A spreader's crossbar has to be fixed to the round frame tubes at its two ends, and this part makes that joint.

- The crossbar is a 22 mm steel tube, welded square to one face. Its axis is the datum.
- The other face lies against a 22 mm frame tube. Two M6 bolts pass through that tube, 22 mm either side of the datum along the tube, on a line 3 mm to one side of it.
- The bolts' nuts, 10 mm across flats, sit on the crossbar's side.
- The parking leg twists the bar: about 17 N·m at each end, in the plane of this part.
- Two per machine, 60,000 a year, used outdoors.

Two bolts 44 mm apart turn the 17 N·m into about 390 N at each bolt. On a 6 mm bolt in 3.04 mm plate that is only 21 MPa of bearing pressure, so 11 gauge mild steel is plenty and welds well to the tube.

The plate is 64 x 28 mm. The width leaves 3 mm on each side of the 22 mm tube for the weld, and the length leaves 6.7 mm of metal beyond each hole. The 6.6 mm holes sit 3 mm off the plate's middle line to meet the frame tube's centre. Their nuts stay about 5 mm clear of the crossbar, which leaves room for the weld.

At 60,000 a year it is pierced and blanked in one die. The corners have an 8 mm radius. It is tumbled, welded to the bar and powder coated with it.

The model, in CadQuery:

```python
"""End plate."""

import cadquery as cq

SIDES = (-1, 1)
PLATE = 3.04
M6_HOLE = 6.6
CROSSBAR_BACK = 3
END_PLATE_L, END_PLATE_W, END_BOLT = 64, 28, 22

result = (
    cq.Workplane("XY")
    .box(END_PLATE_L, END_PLATE_W, PLATE, centered=(True, True, False))
    .edges("|Z")
    .fillet(8)
    .faces(">Z")
    .workplane(origin=(0, 0, PLATE))
    .pushPoints([(side * END_BOLT, -CROSSBAR_BACK) for side in SIDES])
    .hole(M6_HOLE)
)
```
